Beside the base of a small router, a drag chain 18 mm wide must lie down and roll as the gantry moves; this part carries it and anchors its fixed end. Measure outward from the side of the base's end plates, back from the front plate's inner face, and up from the plates' lower edge, which stands 2 mm above the table. The plates are 12 mm thick, with inner faces 346 mm apart. Each has two M3 threads in its inner face, 5.5 and 13 mm inboard and 10 mm up. The chain's centreline is 11.2 mm outboard, and its end link has two M3 clearance holes at 141.5 and 148 mm. Three 4.5 mm cables leave it rearward and need holding. Moving blocks pass 16 mm up, to within 2 mm of the plates. The load is a few newtons, in dry dust, for 2,000 machines a year.

This is a long flat floor with two fixing faces, so one laser-cut and bent blank does it without tooling. It is 3 mm 5052-H32, which bends well at a 4 mm inside radius.

The floor runs past the outside of both end plates, 1.5 mm clear of them, so the chain has support for 369.5 mm. Inboard, a tab rises against each plate's inner face. The tabs are 15 mm high and pass 1 mm under the moving blocks. Their four screw holes start only 1.3 mm above the bend, where 3 mm sheet wants about 6 mm, so bending would pull laser-cut holes out of round. The laser therefore leaves these holes out, and they are drilled to 3.4 mm after bending. That costs one more step, but the holes' height is then set from the floor's underside, free of the bends' scatter.

Bends scatter, so the tabs measure 345.5 mm over their outer faces against 346 mm between the plates. None to two 0.5 mm washers at the rear tab take up the difference.

The chain's end link screws into two M3 threads cut straight in the sheet, which gives six pitches of thread. Further back, two 4 mm holes astride the chain's line take a cable tie over the three cables. The outer corners are cut back and rounded.

The part in FreeCAD (millimetres):

```python
"""Chain shelf.

The end plates' side is at x = -120, and outward is -x; the front plate's inner face is at y = 20, and back is +y;
the plates' lower edge is at z = 0.
"""

import math
import FreeCAD as App
import Part
from FreeCAD import Vector

CLEAR = {3: 3.4, 4: 4.5, 5: 5.5, 6: 6.6}
PLATE_T = 12
FRONT_Y = 8
REAR_Y = 378
LINK_PITCH = 24
LINK_HOLES = (5, 11.5)
SHEET_T, SHEET_R = 3, 4
CHAIN_X = -131.2
CHAIN_Y = 149
SHELF_OUT, SHELF_IN, SHELF_CORNER = -146, -103, (9, 18)
TAB_OUT, TAB_H, TAB_HOLES, TAB_HOLE_Z = -118.5, 15, (-114.5, -107), 10
TAB_SHIM = 0.5
TIE_Y = 260
TIE_HOLE = 4
TIE_HOLE_X = 8.7
FIXED_END_SCREWS = [CHAIN_Y + LINK_PITCH - s for s in LINK_HOLES]
Y = Vector(0, 1, 0)
Z = Vector(0, 0, 1)


def bore(at, out, d, depth):
    """A flat-bottomed hole, down from at, where out looks out of the hole."""
    return Part.makeCylinder(d / 2, depth, at, out * -1)


def corners_at(solid, *spots):
    """The upright edges at the spots."""
    return [e for e in solid.Edges
            if any(math.hypot(e.CenterOfMass.x - x, e.CenterOfMass.y - y) < 0.01 for x, y in spots)]


def flange(at, out, up, width, height, t, r):
    """A right-angle flange of sheet. at: where the bend starts on the outer face; it runs along out x up."""
    along = out.cross(up)
    start = at - along * (width / 2)
    point = lambda a, b: start + out * a + up * b
    outer, s = r + t, math.sqrt(0.5)
    section = Part.Wire([
        Part.Arc(point(0, 0), point(outer * s, outer - outer * s), point(outer, outer)).toShape(),
        Part.LineSegment(point(outer, outer), point(outer, height)).toShape(),
        Part.LineSegment(point(outer, height), point(r, height)).toShape(),
        Part.LineSegment(point(r, height), point(r, outer)).toShape(),
        Part.Arc(point(r, outer), point(r * s, outer - r * s), point(0, t)).toShape(),
        Part.LineSegment(point(0, t), point(0, 0)).toShape(),
    ])
    return Part.Face(section).extrude(along * width)


def shelf_floor():
    """The floor of the shelf: it runs past both end plates, and stops where the tabs rise inside them."""
    across, along = SHELF_CORNER
    beside, bend = TAB_OUT - SHEET_T, PLATE_T + SHEET_T + SHEET_R
    end = lambda y, way: [(SHELF_OUT, y + way * along), (SHELF_OUT + across, y), (beside, y), (beside, y + way * (bend + SHEET_T / 2)),
                          (TAB_OUT, y + way * (bend + SHEET_T / 2)), (TAB_OUT, y + way * bend), (SHELF_IN, y + way * bend)]
    front, rear = end(FRONT_Y, 1), end(REAR_Y - TAB_SHIM, -1)
    points = [Vector(x, y, 0) for x, y in front + rear[::-1]]
    floor = Part.Face(Part.makePolygon(points + points[:1])).extrude(Z * SHEET_T)
    return floor.makeFillet(6, corners_at(floor, *front[:2], *rear[:2]))


SHELF_TABS = [(FRONT_Y + PLATE_T, -1), (REAR_Y - PLATE_T - TAB_SHIM, 1)]  # washers at the rear tab, none to two, take up the bends' scatter
SHELF_TIE_HOLES = [(CHAIN_X + side * TIE_HOLE_X, TIE_Y) for side in (-1, 1)]

tabs, holes = [], []
for y, way in SHELF_TABS:
    tabs.append(flange(Vector((TAB_OUT + SHELF_IN) / 2, y - way * (SHEET_T + SHEET_R), 0), Y * way, Z, SHELF_IN - TAB_OUT, TAB_H, SHEET_T, SHEET_R))
    for x in TAB_HOLES:
        holes.append(bore(Vector(x, y, TAB_HOLE_Z), Y * way, CLEAR[3], SHEET_T))  # not laser-cut: drilled after bending, as they start only 1.3 above the bend
for y in FIXED_END_SCREWS:
    holes.append(bore(Vector(CHAIN_X, y, SHEET_T), Z, 3, SHEET_T))
for x, y in SHELF_TIE_HOLES:
    holes.append(bore(Vector(x, y, SHEET_T), Z, TIE_HOLE, SHEET_T))

shelf = shelf_floor().multiFuse(tabs).removeSplitter()
result = shelf.cut(holes)
Part.show(result)
```
